This part joins a robot's forearm to the reducer that rolls it. Distances run forward from the reducer's output face.

- Output: 124 mm diameter, sixteen M6 threads on a 104 mm circle. The fixed case starts 6 mm behind the face; its flange, 170 mm wide, fills −22 to −36 mm, where the 176 mm housing begins.
- Forearm: face at +26 mm, spigot 120 × 4 mm. Eight M8 screws come from the front on a 149 mm circle, at 28° and 62° in each quarter, and an 8 mm dowel at 78 mm radius, 228°.
- A wire guide, 26.8 mm in diameter, passes through the centre. Its flange needs a seat at +14 mm and three M4 threads on a 39 mm circle.
- Loads: 1,000 N m bending for an instant, 216 N m twist.
- Spatter must not enter the gap at the reducer. A 6 mm key must be able to lock the roll at zero across that gap. Its slot in the housing is 3 mm deep and lies at 180°; angles run anticlockwise, seen from the front.
- 1,000 a year.

Everything here is round and concentric, so the ring is turned. C45 holds short threads well: at 1,000 N m the most loaded M6 screw takes 4 × 1,000 / (16 × 0.104) = 2.4 kN, and the most loaded M8 takes 3.4 kN.

A 14 mm disc lies on the reducer's output. Outside 124 mm it reaches back 3 mm further, which centres it on the output and still leaves 3 mm to the fixed case. In front, a 120 mm recess takes the forearm's spigot and hides the M6 heads. The thick rim round it holds the M8 threads and the pressed-in dowel.

A skirt 2.5 mm thick runs back over the reducer's flange, with 0.5 mm of gap round it, and ends 1 mm short of the housing. It keeps spatter off the joint. A slot 6 mm wide, 12 mm long and 1.5 mm deep in its rear edge takes the zero key. At the 3 mm of the housing's slot it would go right through the skirt, 1 mm short of the flange's front edge, and let spatter in; at 1.5 mm it keeps a floor 1 mm thick. The key lies on that floor and reaches 1.5 mm deep into the housing's slot as well, so its flanks lock the roll across the gap. The 27 mm bore passes the wire guide. The ring is blackened.

The model, in CadQuery:

```python
"""J4 ring."""

import math
import cadquery as cq

PITCH = {4: 0.7, 8: 1.25}
WASHER = 1.6


def polar(r, angle):
    return r * math.cos(math.radians(angle)), r * math.sin(math.radians(angle))


ZERO_HOLE = 6
ZERO_SLOT_LONG = 12
ZERO_SLOT_DEEP = 1.5  # leaves a floor of 1 mm in the skirt, which keeps spatter out
LEAD_IN = 0.5
REAMED = 0.1
J4_BOSS = 176
CONE_ANGLES = [quarter + a for quarter in range(0, 360, 90) for a in (28, 62)]
J4_RING = [(13.5, 0), (62, 0), (62, -3), (85.5, -3), (85.5, -35), (88, -35), (88, 26), (60, 26), (60, 14), (13.5, 14)]
INSIDE_CORNERS = [(62, 0), (85.5, -3), (60, 14)]
WEB = 14
RIM = 26


def spun(section):
    """Revolves a half section (radius, z) about the z axis."""
    return cq.Workplane("XZ").polyline(section).close().revolve(360, (0, 0, 0), (0, 1, 0))


def holes(section, face, spots):
    """The same revolved hole at each spot of the face at that height."""
    tool = spun(section).val()
    return (
        cq.Workplane("XY", origin=(0, 0, face))
        .pushPoints(spots)
        .eachpoint(lambda place: tool.moved(place), useLocalCoordinates=True)
    )


def tapped_holes(d, engaged, face, spots):
    core = round(d - PITCH[d], 1) / 2
    tap_depth = engaged + 2 * PITCH[d]
    drill_depth = tap_depth + 2 * PITCH[d]
    section = [(0, -drill_depth - 0.6 * core), (core, -drill_depth), (core, -tap_depth), (d / 2, -tap_depth), (d / 2, 0), (0, 0)]
    return holes(section, face, spots)


def reamed_holes(d, depth, face, spots):
    """Down from the face; the drill goes 1 mm deeper than the reamer."""
    core = round(d - REAMED, 1) / 2
    section = [(0, -depth - 1 - 0.6 * core), (core, -depth - 1), (core, -depth), (d / 2, -depth), (d / 2, 0), (0, 0)]
    return holes(section, face, spots)


# The turned ring, with its square outside corners broken
ring = (
    spun(J4_RING)
    .edges("%CIRCLE")
    .filter(lambda e: (round(e.radius(), 3), round(e.Center().z, 3)) not in INSIDE_CORNERS)
    .chamfer(LEAD_IN)
)

# J4 output screws, M6
output_holes = cq.Workplane("XY").polarArray(104 / 2, 11.25, 360, 16).circle(6.6 / 2).extrude(WEB)

# Cone screws, M8 x 35 on washers, through a flange of 20
cone_holes = tapped_holes(8, 35 - 20 - WASHER, RIM, [polar(74.5, a) for a in CONE_ANGLES])

# J4 sleeve screws, M4 x 10 with a grip of 4
sleeve_holes = tapped_holes(4, 10 - 4, WEB, [polar(39 / 2, a) for a in (0, 120, 240)])

# Cone dowel, 8 x 50, stands 40 proud
dowel_hole = reamed_holes(8, 50 - 40 + 1, RIM, [polar(78, 228)])

# A keyway that runs in from the edge of the skirt
slot_plane = cq.Plane(origin=(-J4_BOSS / 2 + ZERO_SLOT_DEEP, 0, J4_RING[5][1]), xDir=(0, 0, 1), normal=(-1, 0, 0))
zero_slot = (
    cq.Workplane(slot_plane)
    .center((ZERO_SLOT_LONG - 1.5 * ZERO_HOLE) / 2, 0)
    .slot2D(ZERO_SLOT_LONG + 1.5 * ZERO_HOLE, ZERO_HOLE)
    .extrude(ZERO_SLOT_DEEP + 1)
)

result = ring.cut(output_holes).cut(cone_holes).cut(sleeve_holes).cut(dowel_hole).cut(zero_slot)
```
